House the electronics of a desktop robot's head, behind a separate face. Origin: middle of the face; y up, z toward the player.

- **Face:** 160 x 101 mm, leaning forward 11 degrees; it joins 2.6 mm behind its front. Its screw bosses stand at (±56, ±30) and end at z = -6.2 above and -17.8 below.
- **Neck:** a steel upright, 40 mm wide, enters from below and ends at y = -26. Its rear face is at z = -63, with holes at x = ±13.5, y = -38.8 and -30.3, screwed from the front.
- **Main board:** back at z = -66, holes at (±42, -13) and (±42, 27).
- **Cooling plate:** back at z = -60.2, holes at (±51, 7).
- **Speaker:** seat at z = -52, holes at (-68.5, -20.5) and (-68.5, 5.5); it sounds to the left.

About 9 W must escape. An arm passes below with its top at y = -52.8. The head takes 20 N backward at its top edge. 20,000 a year.

Everything mounts from the front, so the shell is one deep ABS bowl, about 73 mm front to back at mid-height, with 2 mm walls. Its sides taper by 3 degrees, which frees it from a deep core. The rim is cut on the face's slant.

All inner posts rise from the rear wall along the mould's opening, each ending at its part's height. Four wells, open at the back, lead the face's screws in out of sight.

The push pulls on the upper neck screws: 20 x 85 = 1700 N mm over rows 8.5 mm apart is 200 N, or about 105 N a screw with its share of the push. On some 19 mm² of full thread, without the screw's point, that is 5.5 MPa.

Two rows of 17 slots, 12 x 2 mm, stand 42 mm apart in the rear wall: air enters by the lower row and leaves by the upper. Each side has a 28 x 3 mm slot; the left one lets the speaker's sound out. Those and the 42 x 18 mm neck opening need slides.

The model, in CadQuery:

```python
"""Head shell."""

import math
import cadquery as cq

WALL = 2.0  # housings
THIN = 1.5  # round the screw wells
PIN_DRAFT = 0.5
PILOT, CLEAR, BOSS = 1.7, 2.6, 4.6  # for ST2.2 thread-forming screws
SEAT = 1.5
BRACKET_THICK = 2
BRACKET_Y = 7
BRACKET_HALF = 20
NECK_SCREW_X, NECK_SCREW_Z = 13.5, (162.5, 171)
HEAD_Y, HEAD_Z, HEAD_TILT = -54, 201.3, 11
HEAD_HALF, HEAD_BULGE, HEAD_CORNER = (80, 50.4), 1.6, 21
HEAD_DEPTH, HEAD_DRAFT, HEAD_EDGE = 76, 3, 17
RIM_DEPTH = 2.6
VENT, VENT_AT = (28, 3), (-7.5, -32)
REAR_VENT, REAR_VENT_GRID, REAR_VENT_Y = (12, 2), (4, 42, 17, 2), 1  # pitches and counts
HEAD_SCREWS, HEAD_WELL, FACE_BOSS = (56, 30), 5.6, 12
MAIN_Y = 7
MAIN_Z = -66
MAIN_SCREWS = (42, 20)
MODULE_SIZE = (30, 30, 3.2)
THERMAL_GAP = 1
SPREADER_SCREW = 51
SPEAKER_AT = (-68.5, -52)
SPEAKER_SCREW = 13
PCB = 1.6


def run(height, angle):
    """How far a face with that draft leans over that height."""
    return abs(height) * math.tan(math.radians(angle))


def both(x, y):
    return [(-x, y), (x, y)]


def four(x, y):
    return both(x, -y) + both(x, y)


def post(d, z0, z1, at=(0, 0), draft=0.0):
    """A round boss or hole along Z: d across at z0, narrowing by the draft toward z1."""
    base, way = cq.Vector(*at, z0), cq.Vector(0, 0, math.copysign(1, z1 - z0))
    if draft:
        return cq.Solid.makeCone(d / 2, d / 2 - run(z1 - z0, draft), abs(z1 - z0), base, way)
    return cq.Solid.makeCylinder(d / 2, abs(z1 - z0), base, way)


def group(solids):
    return cq.Workplane(obj=cq.Compound.makeCompound(solids))


NECK_SCREWS = [at for z in NECK_SCREW_Z for at in both(NECK_SCREW_X, z)]
FACE = cq.Location((0, 0, 0), (1, 0, 0), HEAD_TILT)  # the face leans forward, its top toward the player


def head_outline(inset=0.0):
    """Four slightly convex sides with round corners."""
    x, y = HEAD_HALF[0] - inset, HEAD_HALF[1] - inset
    a, b = x - HEAD_BULGE, y - HEAD_BULGE
    sketch = cq.Sketch()
    for turn in (1, -1):
        sketch = sketch.arc((turn * a, -turn * b), (turn * x, 0), (turn * a, turn * b))
        sketch = sketch.arc((turn * a, turn * b), (0, turn * y), (-turn * a, turn * b))
    return sketch.assemble().vertices().fillet(HEAD_CORNER - inset).reset()


def face_plane(depth):
    return cq.Plane(FACE * cq.Location((0, 0, -depth)))


def head_skin(inset=0.0):
    """The head's body, running on past its face."""
    return (
        cq.Workplane("XY")
        .placeSketch(head_outline(inset - run(14, HEAD_DRAFT)))
        .extrude(14 + HEAD_DEPTH - inset, taper=HEAD_DRAFT)
        .faces(">Z")
        .edges()
        .fillet(HEAD_EDGE - inset)
        .mirror("XY")
        .translate((0, 0, 14))
    )


def head_vent(way):
    return cq.Workplane("YZ", origin=(way * 73.5, *VENT_AT)).slot2D(*VENT, 90).extrude(way * 60)


def head_neck():
    centre = HEAD_Y - (BRACKET_Y + BRACKET_THICK + 1 - 9)
    return (
        cq.Workplane("XZ", origin=(0, -43, centre))
        .rect(2 * BRACKET_HALF + 2, 18)
        .extrude(60)
        .edges("|Y")
        .fillet(1)
    )


def face_boss_end(y):
    return run(1, HEAD_TILT) * y - FACE_BOSS


MAIN_HOLES = [(x, MAIN_Y + y) for x, y in four(*MAIN_SCREWS)]
SPREADER_Z = MAIN_Z + PCB + MODULE_SIZE[2] + THERMAL_GAP
BRACKET_BOSSES, BRACKET_SEAT = [(x, z - HEAD_Z) for x, z in NECK_SCREWS], HEAD_Y - BRACKET_Y - BRACKET_THICK
SPEAKER_BOSSES = [(SPEAKER_AT[0], VENT_AT[0] + y) for y in (-SPEAKER_SCREW, SPEAKER_SCREW)]


def head_wells():
    return group([post(HEAD_WELL, face_boss_end(y) - SEAT, -HEAD_DEPTH - 1, (x, y), -1) for x, y in four(*HEAD_SCREWS)])


posts = [(at, MAIN_Z) for at in MAIN_HOLES] + [(at, SPREADER_Z) for at in both(SPREADER_SCREW, MAIN_Y)]
posts += [(at, BRACKET_SEAT) for at in BRACKET_BOSSES] + [(at, SPEAKER_AT[1]) for at in SPEAKER_BOSSES]

bosses = group(
    [post(HEAD_WELL + 2 * THIN, face_boss_end(y), -HEAD_DEPTH, (x, y), -1) for x, y in four(*HEAD_SCREWS)]
    + [post(BOSS, end, -HEAD_DEPTH, at, -PIN_DRAFT) for at, end in posts]
).intersect(head_skin(WALL / 2))

pilots = group([post(PILOT, end, end - 14, at, PIN_DRAFT) for at, end in posts]).intersect(head_skin(WALL))

# air comes in at the lower row and leaves by the upper
rear_vents = (
    cq.Workplane("XY", origin=(0, REAR_VENT_Y, -HEAD_DEPTH))
    .rarray(*REAR_VENT_GRID)
    .slot2D(*REAR_VENT, 90)
    .extrude(WALL)
)

shell = (
    head_skin()
    .cut(head_skin(WALL))
    .cut(cq.Workplane(face_plane(RIM_DEPTH)).rect(200, 200).extrude(50))
    .union(bosses)
    .cut(pilots)
    .cut(head_wells())
    .cut(group([post(CLEAR, 0, -30, at) for at in four(*HEAD_SCREWS)]))
    .cut(head_vent(-1))
    .cut(head_vent(1))
    .cut(head_neck())
    .cut(rear_vents)
)

result = shell
```
